A compound gear is needed for the slow, heavily loaded end of a micro servo's train, 1,500 a year, running free in grease on a fixed 0.8 mm pin at up to 620 rpm. Measured up from its lower face, which rests on the gear below, it is driven by a 13-tooth, module 0.15 pinion (tip 2.42 mm, reaching from -0.25 to 1.35) and drives a 28-tooth, module 0.2 wheel (tip 5.94 mm, from 1.4 to 3.7) with 44 N at stall; both turn on one axis 3.78 mm from the pin, and the case closes the space at 3.85. The two reductions are 37:13 and 28:9, and play here is felt at the steering horn, so the driven mesh may have no more than 0.03 mm of backlash.

With 44 N on teeth of module 0.2, the flanks see about 1,650 MPa at the pitch point, so this gear has to be case-hardened; I use 16MnCr5. Teeth this fine on two stacked diameters are metal injection moulded in one piece, then the bore is reamed, the steel hardened and the ends ground to length.

The wheel has 37 teeth, 5.7 mm across and 1.15 mm thick, and stops 0.25 mm below the driven wheel. Its teeth are thinned for 0.025 mm of backlash.

The pinion above has nine teeth, shifted outward by 0.55 module; unshifted, so few teeth would be undercut at the root. It is 2.6 mm long, so the whole 2.3 mm face of its mate bears on it. Total length is 3.75 mm, with 0.1 mm of float.

The bore is 0.81 mm. That leaves a rim of 0.365 mm under teeth 0.42 mm deep, less than I would like, and the pin cannot get thinner.

CAD program (build123d, mm):

```python
"""Third gear."""

import math
from collections import namedtuple
from build123d import *

Mesh = namedtuple("Mesh", "module pinion wheel centres pinion_shift pinion_d wheel_d face backlash")
MOTOR_CENTRES, PIN_Y = 3.42, 3.78
MESHES = [
    Mesh(0.12, 9, 48, MOTOR_CENTRES, 0.45, 1.41, 5.88, 0.45, 0.04),
    Mesh(0.12, 12, 51, PIN_Y, 0.55, 1.81, 6.2, 0.7, 0.035),
    Mesh(0.15, 13, 37, PIN_Y, 0.6, 2.42, 5.7, 1.15, 0.025),
    Mesh(0.2, 9, 28, PIN_Y, 0.55, 2.38, 5.94, 2.3, 0.015),
]
PRESSURE_ANGLE, TIP_CLEARANCE, PINION_ROUND, WHEEL_ROUND = 20, 0.04, 0.3, 0.55  # the height of the roots' rounds is in modules
FACES = [mesh.face for mesh in MESHES]
WHEEL_GAP, END_PLAY = 0.25, 0.1  # with every gear at the end of its float, the wheels stay 0.1 apart
DECK_Z = 13.7
PAD_H = 0.15
WHEEL_Z = [DECK_Z + PAD_H + sum(FACES[:k]) + k * WHEEL_GAP for k in range(4)]
GEAR_H = [WHEEL_Z[2] - WHEEL_Z[0], WHEEL_Z[3] - WHEEL_Z[1] - END_PLAY / 2, WHEEL_Z[3] + FACES[3] + END_PLAY / 2 - WHEEL_Z[2]]
GEAR_BORES, BORE_BREAK = [0.82, 1.22, 0.81], 0.05


def polar(radius, degrees):
    return radius * math.cos(math.radians(degrees)), radius * math.sin(math.radians(degrees))


def involute(angle):
    return math.tan(angle) - angle


def gear_outline(module, teeth, shift, tip, root, root_round, first_tooth, backlash=0.0):
    """Involute spur teeth between two radii, with round roots; the first tooth points to the angle given."""
    alpha = math.radians(PRESSURE_ANGLE)
    base = module * teeth / 2 * math.cos(alpha)
    half = lambda r: math.degrees((math.pi / 2 + 2 * shift * math.tan(alpha) - backlash / module) / teeth + involute(alpha) - involute(math.acos(min(1, base / r))))
    foot = root + root_round * module
    start = max(base, foot)
    flank = [start + (tip - start) * (k / 4) ** 1.5 for k in range(5)]
    with BuildLine() as tooth:
        for way in (-1, 1):
            Spline([polar(r, way * half(r)) for r in flank])
            if foot < base:
                Line(polar(foot, way * half(base)), polar(base, way * half(base)))
        ThreePointArc(polar(tip, -half(tip)), (tip, 0), polar(tip, half(tip)))
        ThreePointArc(polar(foot, half(foot)), polar(root, 180 / teeth), polar(foot, 360 / teeth - half(foot)))
    with BuildSketch() as outline:
        make_face([place * edge for place in PolarLocations(0, teeth, first_tooth) for edge in tooth.edges()])
    return outline.sketch


MESH_WAYS = [270, 270, 90, 270]


def pinion_outline(stage):
    mesh = MESHES[stage]
    root = mesh.centres - mesh.wheel_d / 2 - TIP_CLEARANCE
    return gear_outline(mesh.module, mesh.pinion, mesh.pinion_shift, mesh.pinion_d / 2, root, PINION_ROUND, MESH_WAYS[stage])


def wheel_outline(stage):
    """The wheel takes the backlash, and the shift that the centres leave to it."""
    mesh, alpha = MESHES[stage], math.radians(PRESSURE_ANGLE)
    teeth = mesh.pinion + mesh.wheel
    working = math.acos(mesh.module * teeth / 2 * math.cos(alpha) / mesh.centres)
    shift = (involute(working) - involute(alpha)) * teeth / 2 / math.tan(alpha) - mesh.pinion_shift
    root = mesh.centres - mesh.pinion_d / 2 - TIP_CLEARANCE
    return gear_outline(mesh.module, mesh.wheel, shift, mesh.wheel_d / 2, root, WHEEL_ROUND, MESH_WAYS[stage] + 180 + 180 / mesh.wheel, mesh.backlash)


def mouth(part, z):
    """The edges of the largest opening in the flat face at this height."""
    face = max((f for f in part.faces().filter_by(Plane.XY) if abs(f.center().Z - z) < 1e-4), key=lambda f: f.area)
    return max(face.inner_wires(), key=lambda wire: wire.length).edges()


stage = 2

with BuildPart() as gear:
    extrude(wheel_outline(stage), FACES[stage])
    extrude(pinion_outline(stage + 1), GEAR_H[stage])
    Hole(GEAR_BORES[stage] / 2)
    chamfer(mouth(gear, 0), BORE_BREAK)

result = gear.part
```
